Two hollow aluminium uprights carry a robot's shelves, and each needs a foot that joins it to a steel saddle; 200 feet a year. The upright's inside is 34 x 176 mm. From its middle, the saddle has M8 threads 7 mm toward the robot's centre, at 22 and 42 mm fore and aft, and 5 mm dowels on the middle line at 70 mm fore and aft. A cable socket with a nut 20.8 mm across corners stands in the middle. An aerial socket, 9.2 mm across corners, stands 4 mm outward and 56 mm toward the robot's front, on the left and right upright alike. The foot carries about 250 N of weight, and a push of 70 N on the top shelf, 880 mm up, gives each foot 31 Nm fore and aft.

The push decides the fixing. If the foot tips about its end, 31 Nm pulls the farthest M8 screw with little more than 110 N, so a plain plate is enough.

I cut it by laser from 6 mm aluminium 5052, which welds to the upright. At 33.8 x 175.8 mm it has 0.1 mm of room all round, so it sits square before welding. The screws get 9 mm holes and leave the locating to the dowels. Those holes are drilled to 5.2 mm, which lets a tall rack with two feet drop onto all its dowels.

The middle hole is 21.6 mm, so the foot passes over the cable socket and its nut. The aerial socket lies toward the front on both sides, but the left foot is the right one turned round. I therefore cut its 12 mm hole at both ends, and one part serves both uprights.

CAD program (build123d, mm):

```python
"""Upright foot."""

from build123d import *

HALF = 280
UPRIGHT_W = 180
UPRIGHT_T = 40
SKIN = 2
CLEAR = {3: 3.4, 4: 4.5, 5: 5.5, 6: 6.6, 8: 9}
DOWEL = 5
DOWEL_PLAY = 0.1
SIDES = (1, -1)
SADDLE_T = 8
FOOT_T, FOOT_X, FOOT_BOLT_X, FOOT_BOLTS_Y, FOOT_DOWELS_Y = 6, HALF - 19, HALF - 26, (-42, -22, 22, 42), (-70, 70)
COAX_X = HALF - 15
COAX_Y = -56


def holes(plane, spots, diameter, reach=SADDLE_T):
    """Round holes, reach to both sides of the plane."""
    with BuildSketch(plane) as cut:
        with Locations(*spots):
            Circle(diameter / 2)
    extrude(cut.sketch, reach, both=True, mode=Mode.SUBTRACT)


with BuildPart() as p:
    with BuildSketch():
        RectangleRounded(UPRIGHT_T - 3 * SKIN - 0.2, UPRIGHT_W - 2 * SKIN - 0.2, 3)
    extrude(amount=FOOT_T)
    holes(Plane.XY, [(FOOT_BOLT_X - FOOT_X, y) for y in FOOT_BOLTS_Y], CLEAR[8])
    holes(Plane.XY, [(0, y) for y in FOOT_DOWELS_Y], DOWEL + 2 * DOWEL_PLAY)
    holes(Plane.XY, [(0, 0)], 21.6)
    holes(Plane.XY, [(COAX_X - FOOT_X, way * COAX_Y) for way in SIDES], 12)

result = p.part
```
